This cover gives a pool cleaner its face: a friendly sea animal, in white. Datum is the floor on the foot's upright axis, with x toward the hose and z up, in mm.

It stands on the foot's deck at z 22. Two ST3.5 x 13 screws come up through the 2.5 mm deck at x -16, y ±22. The foot's hood beneath is 35.9 wide at two ramped 3.4 mm pegs, at x -10.5, z 45.5, which can locate you. Behind you the blue valve head, 38 wide, starts at an arc of radius 135.3 about x -81.7, z -35.9; a point of it 29.4 wide may run forward into your back.

Relief ports at x 1, z 25.3 on both sides of the hood must draw freely from the pool. Stay within the skirt's 250 mm circle. It sees sun, chlorine and knocks against walls. 30,000 a year.

A thin shell with a free shape, out in the sun, calls for moulded ASA. The wall is 2.2 mm. Behind the arches it thins downward, to 1.4 mm at the deck, because both its faces are drafted for the core.

The back is crowned and the sides are 40.6 mm apart at mid-height, which leaves 36.2 mm inside for the hood. The cavity lifts off upward. Behind the arches the sides lean in below the flippers, so the core can form all that lies under them.

The eyes are 3.6 mm holes that click over the pegs and hold the nose in place for its screws. They serve the face and the assembly at once, and two pins form them.

The flippers are 2.4 mm thick. Under each a screw boss stands on the deck, so a knock on the flipper goes straight down into the foot. An arched window under each flipper leaves the relief port open to the pool.

A V notch in the back, 30 mm wide, takes the head's blue point.

The part in build123d (millimetres):

```python
"""Nose."""

from functools import cache
from math import hypot, radians, tan
from build123d import *

WALL = 2.2
CORE_DRAFT = 0.6
SLIP = 0.1  # by which a pilot hole is wider than PILOT_D at its mouth
EASE = 0.3  # lead-in on small bores and pins
LEAN = 45
AXIS_Z = 33
DECK_Z = 22
SCREW_D = 3.5
PILOT_D = 2.8
BOSS_D = 7.2
NOSE_SCREW_X, NOSE_SCREW_Y, NOSE_PILOT_DEPTH = -16, 22, 14.5
SEAM_X = -9
SEAM_AT = 28.5
SEAM_R = 135
NOSE_CROWN = [(-50, 18), (-48.5, 30), (-43.5, 41), (-35.5, 52.5), (-25, 62.5), (-12, 70), (6, 75)]
NOSE_FLANK = [(-40, 18), (-37, 30), (-32, 41), (-25.5, 52), (-18.5, 61.5), (-9, 69), (6, 74.5)]
NOSE_SPAN = 23
NOSE_W, NOSE_WAIST_Z, NOSE_DRAFT, NOSE_EDGE = 40.6, 45, 1.5, 3
NOSE_REAR, NOSE_REAR_DRAFT = 37.3, 3
NOTCH_X, NOTCH_W, NOTCH_R = -12, 30, 1.5
EYE_X, EYE_Z, EYE_D = -10.5, 45.5, 3.6
ARCH_FRONT, ARCH_REAR, ARCH_SILL_Z, ARCH_SPRING_Z = -36, 10, 24, 31
ARCH_CROWN = [(-9, 42.5), (-2, 43), (7, 37)]
FIN_T, FIN_LOW_Z = 2.4, 22.3
FIN_ROOT_Y, FIN_TIP_Y = 16, 64
FIN_ROOT = [(-31, 19), (-27, 28), (-18, 38.5), (-4, 45), (10, 46.5), (26, 46.5)]
FIN_TIP = [(-33, 23), (-27, 23.5), (-18, 25), (-4, 27), (10, 27.5), (26, 27.5)]
FIN_LEADING = [(-30, 16), (-30, 36), (-28.5, 51), (-24.5, 61)]
FIN_OUTER = [(-24.5, 61), (-12, 53), (1, 50)]
FIN_TRAILING = [(1, 50), (-4, 39), (1, 27.5), (10, 23), (22, 19.5)]
FIN_CORNER_R, FIN_EDGE = 2.5, 0.9
BODY = Location((0, 0, AXIS_Z), (0, LEAN, 0))
FAR = 200
LOW = (Align.CENTER, Align.CENTER, Align.MIN)


def slope(angle):
    return tan(radians(angle))


def beside(points, by):
    """The points of a curve moved to its right."""
    moved = []
    for k, (x, z) in enumerate(points):
        (x0, z0), (x1, z1) = points[max(k - 1, 0)], points[min(k + 1, len(points) - 1)]
        step = hypot(x1 - x0, z1 - z0)
        moved.append((x + by * (z1 - z0) / step, z - by * (x1 - x0) / step))
    return moved


def even_spline(points, closed=False):
    """A spline with one step from point to point, so that a loft joins like points."""
    return Edge.make_spline([Vector(p) for p in points], periodic=closed, parameters=list(range(len(points) + closed)))


def turned(points):
    """A closed outline of radii and heights, to be revolved; a third number rounds that corner."""
    with BuildSketch(Plane.XZ) as outline:
        with BuildLine():
            Polyline(*[point[:2] for point in points], close=True)
        make_face()
        for radius, height, corner in (point for point in points if len(point) == 3):
            fillet(outline.vertices().sort_by_distance((radius, height, 0))[0], corner)
    return outline.sketch


def boss(length, d=BOSS_D):
    """A screw boss, with its free end at the origin."""
    with BuildPart(mode=Mode.PRIVATE) as part:
        Cone(d / 2, d / 2 + length * slope(CORE_DRAFT), length, align=LOW)
    return part.part


def pilot_hole(depth):
    """The cored hole in which a screw forms its thread, with a lead-in."""
    radius = PILOT_D / 2
    with BuildPart(mode=Mode.PRIVATE) as part:
        revolve(turned([(0, 0), (SCREW_D / 2, 0), (radius + SLIP / 2, 2 * EASE), (radius + SLIP / 2 - depth * slope(CORE_DRAFT), depth), (0, depth)]))
    return part.part


def slab(width, at, draft):
    """All that lies within a width across the cleaner, which narrows upward by the draft."""
    with BuildPart() as part:
        with BuildSketch(Plane.YZ):
            low, high = (width / 2 + (at - z) * slope(draft) for z in (-FAR, FAR))
            Polygon((-low, -FAR), (low, -FAR), (high, FAR), (-high, FAR), align=None)
        extrude(amount=FAR, both=True)
    return part.part


def seam(grow=0):
    """The disc whose edge is the seam between nose and head, in the frame BODY: its origin is at AXIS_Z on the foot's axis, and its z leans by LEAN toward the hose."""
    with BuildSketch(Plane.XZ) as outline:
        with Locations((SEAM_X, SEAM_AT - SEAM_R)):
            Circle(SEAM_R + grow)
    return outline.sketch


def across(y):
    """The upright plane at y, with the cleaner's x and z."""
    return Plane.XZ.offset(-y)


@cache
def nose_hull(inset):
    """The nose's crowned back between its drafted sides, smaller all round by the inset."""
    sides = slab(NOSE_W - 2 * inset, NOSE_WAIST_Z, NOSE_DRAFT)
    with BuildPart() as part:
        for y, back in ((-NOSE_SPAN, NOSE_FLANK), (0, NOSE_CROWN), (NOSE_SPAN, NOSE_FLANK)):
            points = beside(back, inset)
            with BuildSketch(across(y)):
                with BuildLine():
                    add(even_spline(points))
                    Polyline(points[-1], (FAR / 4 + inset, points[-1][1]), (FAR / 4 + inset, points[0][1] - 1), points[0])
                make_face()
        loft()
        add(sides, mode=Mode.INTERSECT)
        shoulders = [f.edges().sort_by(lambda e: e.center().Z - e.center().X)[-1] for f in part.faces() if abs(f.normal_at().Y) > 0.99]
        fillet(shoulders, NOSE_EDGE - inset)
    return part.part


def fin_band(y, line):
    with BuildSketch(across(y)) as band:
        top, bottom = beside(line, -FIN_T / 2), beside(line, FIN_T / 2)
        with BuildLine():
            for points in (top, bottom):
                add(even_spline(points))
            Line(top[0], bottom[0])
            Line(top[-1], bottom[-1])
        make_face()
    return band.sketch


@cache
def fin():
    """A flipper: arched at its root, nearly flat at its tip."""
    with BuildPart() as part:
        loft([fin_band(FIN_ROOT_Y, FIN_ROOT), fin_band(FIN_TIP_Y, FIN_TIP)], ruled=True)
        with BuildSketch(Plane.XY.offset(FIN_LOW_Z)) as plan:
            with BuildLine():
                for points in (FIN_LEADING, FIN_OUTER, FIN_TRAILING):
                    Spline(*points)
                Polyline(FIN_TRAILING[-1], (FIN_TRAILING[-1][0], FIN_ROOT_Y - 1), (FIN_LEADING[0][0], FIN_ROOT_Y - 1), FIN_LEADING[0])
            make_face()
            fillet(plan.vertices().sort_by(Axis.Y)[-2:], FIN_CORNER_R)
        extrude(amount=NOSE_WAIST_Z, dir=(0, 0, 1), mode=Mode.INTERSECT)
        fillet([edge for edge in part.faces().sort_by(SortBy.AREA)[-1].edges() if edge.center().Y > NOSE_W / 2 - 1], FIN_EDGE)
    return part.part


@cache
def nose_limit():
    """What lies over the foot's deck and ahead of the head."""
    with BuildPart() as part:
        extrude(seam().moved(BODY), FAR / 2, both=True)
        with BuildSketch(Plane.XZ):
            Polygon((-FAR, DECK_Z), (NOSE_REAR, DECK_Z), (NOSE_REAR - (FAR - DECK_Z) * slope(NOSE_REAR_DRAFT), FAR), (-FAR, FAR), align=None)
        extrude(amount=FAR, both=True, mode=Mode.INTERSECT)
    return part.part


@cache
def nose_notch(gap=0):
    """The V in the nose's back, in which the head shows."""
    with BuildPart() as part:
        with BuildSketch(Plane.XY.offset(NOSE_WAIST_Z + 10)) as outline:
            Polygon(*[(x + gap, y) for x, y in ((NOTCH_X, 0), (-NOTCH_X / 3, -NOTCH_W * 2 / 3), (-NOTCH_X / 3, NOTCH_W * 2 / 3))], align=None)
            Rectangle(FAR, NOTCH_W - gap, mode=Mode.INTERSECT)
            fillet(outline.vertices().sort_by(Axis.X)[0], NOTCH_R)
        extrude(amount=NOSE_WAIST_Z / 2, dir=(0, 0, 1))
    return part.part


@cache
def nose_arch():
    """The window under each flipper, through which the relief port draws."""
    under_fin = beside(FIN_ROOT, FIN_T / 4)
    with BuildPart() as part:
        with BuildSketch(across(FIN_ROOT_Y - 4)):
            with BuildLine():
                Polyline(under_fin[1], (under_fin[0][0] + 2, ARCH_SILL_Z), (ARCH_FRONT + 2, ARCH_SILL_Z), (ARCH_FRONT - 1, DECK_Z - 1), (ARCH_REAR + 0.3, DECK_Z - 1), (ARCH_REAR, ARCH_SPRING_Z))
                Spline(*under_fin[1:3], *ARCH_CROWN, (ARCH_REAR, ARCH_SPRING_Z))
            make_face()
        extrude(amount=FIN_ROOT_Y, dir=(0, 1, 0))
        mirror(about=Plane.XZ)
    return part.part


@cache
def nose_boss():
    """A screw boss under a flipper, which takes a knock on it straight into the deck."""
    with BuildPart() as under_fin:
        for y, line in ((FIN_ROOT_Y, FIN_ROOT), (FIN_TIP_Y, FIN_TIP)):
            with BuildSketch(across(y)):
                with BuildLine():
                    add(even_spline(line))
                    Polyline(line[-1], (line[-1][0], 0), (line[0][0], 0), line[0])
                make_face()
        loft(ruled=True)
    with BuildPart() as part:
        with Locations((NOSE_SCREW_X, NOSE_SCREW_Y, DECK_Z)):
            add(boss(NOSE_WAIST_Z - DECK_Z))
            add(pilot_hole(NOSE_PILOT_DEPTH), mode=Mode.SUBTRACT)
        add(under_fin, mode=Mode.INTERSECT)
    return part.part


@cache
def make_nose():
    hull, room, flipper, limit, notch, arch = nose_hull(0), nose_hull(WALL), fin(), nose_limit(), nose_notch(), nose_arch()
    waist, post = slab(NOSE_W, NOSE_WAIST_Z, -CORE_DRAFT), nose_boss()
    with BuildPart() as tuck:
        # behind the arch the sides lean in below the flippers, to draw from under them
        with Locations((ARCH_CROWN[1][0], 0, NOSE_WAIST_Z)):
            Box(FAR, FAR, FAR, align=(Align.MIN, Align.CENTER, Align.MAX))
        add(waist, mode=Mode.SUBTRACT)
    with BuildPart() as part:
        add(hull)
        add(tuck, mode=Mode.SUBTRACT)
        add(arch, mode=Mode.SUBTRACT)
        for piece in (flipper, post):
            add(piece)
            mirror(piece, Plane.XZ)
        add(room, mode=Mode.SUBTRACT)
        add(limit, mode=Mode.INTERSECT)
        add(notch, mode=Mode.SUBTRACT)
        with Locations((EYE_X, 0, EYE_Z)):
            Cylinder(EYE_D / 2, NOSE_W + 2, rotation=(90, 0, 0), mode=Mode.SUBTRACT)
    return part.part


result = make_nose()
```
